Fingers must be kept out of a fan that draws 0.30 m³/s down through the top of a cleanroom ceiling box. This part is the guard and the floor of the lift-off tray that holds the prefilter. Heights are from the housing's top, and all is centred on the fan.

- Wheel: blades' upper edges at -70 mm, smooth neck open to touch at -46 mm. Reach must meet ISO 13857.
- Curb: 497.6 mm square outside, top at 44.8 mm, carrying foam tape that seals when squeezed to 4.2 mm.
- Tray walls: inner faces 500 mm apart both ways. Two opposite walls have 1 mm ears, 20 mm deep, inside the other two.
- Inlet ring: hangs below, its flange 365 mm across, its mouth 314 mm.

Pressure below reaches 300 Pa, the air 40 °C and 80% humidity; nothing may shed. We make 3,000 a year, without press tools.

The deck's upper face lies at 44.8 + 4.2 + 1 = 50 mm, so the blades are 120 mm behind it, which is what ISO 13857 asks for square holes of 20 mm. The smooth neck, at 50 + 46 = 96 mm, would miss this by 24 mm, and it turns with the blades. So the holes are 12 mm square, for which the standard asks 80 mm: the neck has 16 mm to spare. At a pitch of 16 mm, 20 holes each way, 4 mm webs leave (12/16)² = 56% open, against (20/24)² = 69% for 20 mm holes with the same webs. The field is 315 mm across, to match the ring's mouth.

The deck is 1 mm galvanised steel DX51D, laser cut and folded: no press tool, and no paint to flake. Lips 20 mm deep give room for spot welds to the walls and reach 14.8 mm down over the curb, with 0.2 mm of play a side, so the tray finds its place. Two of the lips stop short at the corners to clear the ears. Six 3.4 mm holes on a 345 mm circle take the ring's rivets.

CAD program (build123d, mm):

```python
"""Grille deck."""

from build123d import *

T = 1
RELIEF, SEAM = 2.5, 0.3
RIVET_HOLE = 3.4
L = 1175
TRAY = 502
EAR = 20
DECK, DECK_H, DECK_LIP = TRAY - 2 * T, 50, 20
GRILLE_D, MESH, MESH_PITCH, MESH_COUNT = 315, 12, 16, 20  # ISO 13857 asks 80 for square holes of 12; the turning neck is 96 away
RING_PCD = 345
UP = (Align.CENTER, Align.CENTER, Align.MIN)
RING_HOLES = PolarLocations(RING_PCD / 2, 6, 30).locations


def folded(plane, corners, width, middle=0, t=T, radius=None):
    """A bent strip of sheet, from its outside corners in the plane, counter-clockwise."""
    with BuildPart() as strip:
        with BuildSketch(plane.offset(middle)):
            add(bent_section(corners, t, radius or t))
        extrude(amount=width / 2, both=True)
    return strip.part


def bent_section(corners, t, radius):
    with BuildSketch() as section:
        with BuildLine():
            Polyline(*corners)
            offset(amount=t, side=Side.LEFT, kind=Kind.INTERSECTION)
        make_face()
        for corner in corners[1:-1]:
            fillet(section.vertices().sort_by_distance(corner)[1], radius)
            fillet(section.vertices().sort_by_distance(corner)[0], radius + t)
    return section.sketch


def pan(length, width, depth, t=T):
    """A sheet with its outer face on z = 0 and four flanges folded down."""
    with BuildPart() as sheet:
        for plane, a, b in ((Plane.XZ, length, width), (Plane.YZ, width, length)):
            add(folded(plane, [(a / 2, -depth), (a / 2, 0), (-a / 2, 0), (-a / 2, -depth)], b - 2 * RELIEF * t, t=t))
    return sheet.part


def pierce(plane, places, d):
    """Round holes through all, square to the plane, in the piece being built."""
    with BuildSketch(plane) as holes:
        with Locations(*places):
            Circle(d / 2)
    extrude(holes.sketch, amount=L, both=True, mode=Mode.SUBTRACT)


with BuildSketch() as field:
    with GridLocations(MESH_PITCH, MESH_PITCH, MESH_COUNT, MESH_COUNT):
        Rectangle(MESH, MESH)
    Circle(GRILLE_D / 2, mode=Mode.INTERSECT)
with BuildPart() as deck:
    with Locations((0, 0, DECK_H)):
        add(pan(DECK, DECK, DECK_LIP))
    with GridLocations(TRAY, DECK, 2, 2):  # room for the ears of the tray's ends
        Box(2 * (EAR + SEAM), 2 * RELIEF, DECK_H, align=UP, mode=Mode.SUBTRACT)
    extrude(field.faces().filter_by(lambda cell: cell.area > MESH), amount=DECK_H, dir=(0, 0, 1), mode=Mode.SUBTRACT)
    pierce(Plane.XY, RING_HOLES, RIVET_HOLE)

result = deck.part
```
